Three pinion shafts in each robot run in pairs of taper roller bearings 30202. Something must hold the two inner rings of each pair apart; that makes 9,000 pieces a year.

The shaft is 15.02 mm where the rings are pressed on. The rings' facing ends are 4 mm apart and run from the bore out to 20.4 mm on one of the shafts, and further on the other two. Beyond that diameter are rollers and cages, which must stay free. On the first shaft the exact distance sets the bearings' preload, so fitters need a choice of lengths.

Pinion thrust peaks at 4.2 kN. Allow for 10 kN of clamping by the shaft nut. The piece turns with the shaft, in grease.

A plain ring does it: 20 mm outside, 15.2 bore, 4 long. The outside stays within the 20.4 mm face of the smallest inner ring, so it can't touch a cage. The bore slides over the shaft with 0.18 mm to spare, so the ring itself needs no press.

With 0.3 mm chamfers each end face still has about 100 mm², so 10 kN gives 100 MPa. Where the pinion's thrust also passes through the ring, the two add up to 14.2 kN at most, or 142 MPa, which is still low for C45. The rings are turned from drawn tube, which leaves little to cut, and blackened. Nominal length suits all three shafts. For the one where length sets the preload, the same program runs in small steps of length, and the fitter picks from the set.

CAD program (build123d, mm):

```python
"""Bearing spacer."""

import math
from collections import namedtuple
from itertools import accumulate
from build123d import *

LEAD_IN = 0.5  # chamfer of seats, spigots and shaft ends
Holes = namedtuple("Holes", "name at points d depth screw thread pitch sink reamed above", defaults=(0, 0, 0, None, False, 0))
Bore = namedtuple("Bore", "name at d depth fit centre above", defaults=(False, (0, 0), 0))
Pocket = namedtuple("Pocket", "name at circles depth above", defaults=(0, 0))
Turned = namedtuple("Turned", "outside inside edge", defaults=((), LEAD_IN))


def on(plane, x=0, y=0, z=0, turn=0):
    return Plane(plane.location * Pos(x, y, z) * Rot(0, 0, turn))


def polar(radius, angle, centre=(0, 0)):
    return centre[0] + radius * math.cos(math.radians(angle)), centre[1] + radius * math.sin(math.radians(angle))


def slope(angle):
    return math.tan(math.radians(angle))


SPACER_LENGTH = 4
SPACER = Turned([(20, SPACER_LENGTH)], [(15.2, SPACER_LENGTH)], 0.3)  # on the first shaft it is picked by length to set the preload


def outline(circles):
    """The belt round circles (x, y, r) listed anticlockwise; a negative r is a hollow corner."""
    if len(circles) == 1:
        return Pos(*circles[0][:2]) * Wire.make_circle(circles[0][2])
    pairs = list(zip(circles, circles[1:] + circles[:1]))
    normals = [math.degrees(math.atan2(b[1] - a[1], b[0] - a[0]) - math.acos((a[2] - b[2]) / math.dist(a[:2], b[:2]))) for a, b in pairs]
    edges = []
    for k, (a, b) in enumerate(pairs):
        start, end = normals[k - 1], normals[k]
        sweep = (end - start) % 360 - 360 * (a[2] < 0)
        edges.append(Edge.make_three_point_arc(*(polar(a[2], start + sweep * t, a) for t in (0, 0.5, 1))))
        edges.append(Edge.make_line(polar(a[2], end, a), polar(b[2], end, b)))
    return Wire(edges)


def prism(plane, circles, z0, z1):
    return Solid.extrude(plane.offset(z0) * Face(outline(circles)), plane.z_dir * (z1 - z0))


def revolved(plane, points):
    """A solid about the plane's z through (r, z) or (r, z, fillet) corners."""
    with BuildPart() as solid:
        with BuildSketch(Plane(plane.origin, plane.x_dir, -plane.y_dir)) as section:
            Polygon(*[p[:2] for p in points], align=None)
            for r, z, radius in (p for p in points if len(p) == 3):
                fillet(section.vertices().sort_by_distance((r, z))[0], radius)
        revolve(axis=Axis(plane.origin, plane.z_dir))
    return solid.part.solid()


def contour(steps, edge, way):
    """(r, z) along a turned surface, its proud corners chamfered. way: 1 outside, -1 inside."""
    points, ends = [], [0, *accumulate(length for _, length in steps)]
    for k, (d, _) in enumerate(steps):
        for z, along, other in ((ends[k], 1, k - 1), (ends[k + 1], -1, k + 1)):
            step = way * (d - steps[other][0]) / 2 if 0 <= other < len(steps) else edge
            cut = min(edge, step)
            points += [(d / 2 - way * cut, z), (d / 2, z + along * cut)][::along] if step > 0 else [(d / 2, z)]
    return [p for k, p in enumerate(points) if k == 0 or math.dist(p, points[k - 1]) > 1e-6]


def half_section(turned):
    outside = contour(turned.outside, turned.edge, 1)
    inside = contour(turned.inside, turned.edge, -1) if turned.inside else [(0, 0), (0, outside[-1][1])]
    return outside + inside[::-1]


def drill_point(d):
    """Height of a carbide drill's point; the large drills are flat."""
    return d / 2 * slope(20) if d <= 25 else 0


def cutters(feature):
    """The solids that a machined feature takes away."""
    at, high = feature.at, feature.above
    if isinstance(feature, Pocket):
        return [prism(at, feature.circles, -feature.depth, high)]
    r, deep = feature.d / 2, -feature.depth
    if isinstance(feature, Bore):
        mouth = [(r, -LEAD_IN), (r + LEAD_IN, 0)] if feature.fit else [(r, high)]
        return [revolved(on(at, *feature.centre), [(0, deep), (r, deep), *mouth, (0, high)])]
    wall = [(0, deep - drill_point(feature.d)), (r, deep)]
    if feature.reamed:
        wall = [(0, deep - 1 - drill_point(feature.d - 0.2)), (r - 0.1, deep - 1), (r - 0.1, deep), (r, deep)]
    if feature.thread:
        wall += [(r, -feature.thread)] * (feature.thread < feature.depth) + [(feature.screw / 2, -feature.thread)]
    if feature.sink:
        wall += [(wall[-1][0], -feature.sink[1]), (feature.sink[0] / 2, -feature.sink[1])]
    hole = revolved(Plane.XY, wall + [(wall[-1][0], high), (0, high)])
    return [on(at, *point).location * hole for point in feature.points]


def machine(*features):
    """Takes the features off the part that is being built."""
    batches = [cutters(feature) for feature in features if isinstance(feature, Pocket)]
    batches += [[solid for feature in features if isinstance(feature, kind) for solid in cutters(feature)] for kind in (Bore, Holes)]
    for solids in filter(None, batches):
        add(solids, mode=Mode.SUBTRACT)


def turned_part(turned, *features):
    with BuildPart() as part:
        with BuildSketch(Plane.XZ):
            Polygon(*half_section(turned), align=None)
        revolve(axis=Axis.Z)
        machine(*features)
    return part.part


result = turned_part(SPACER)
```
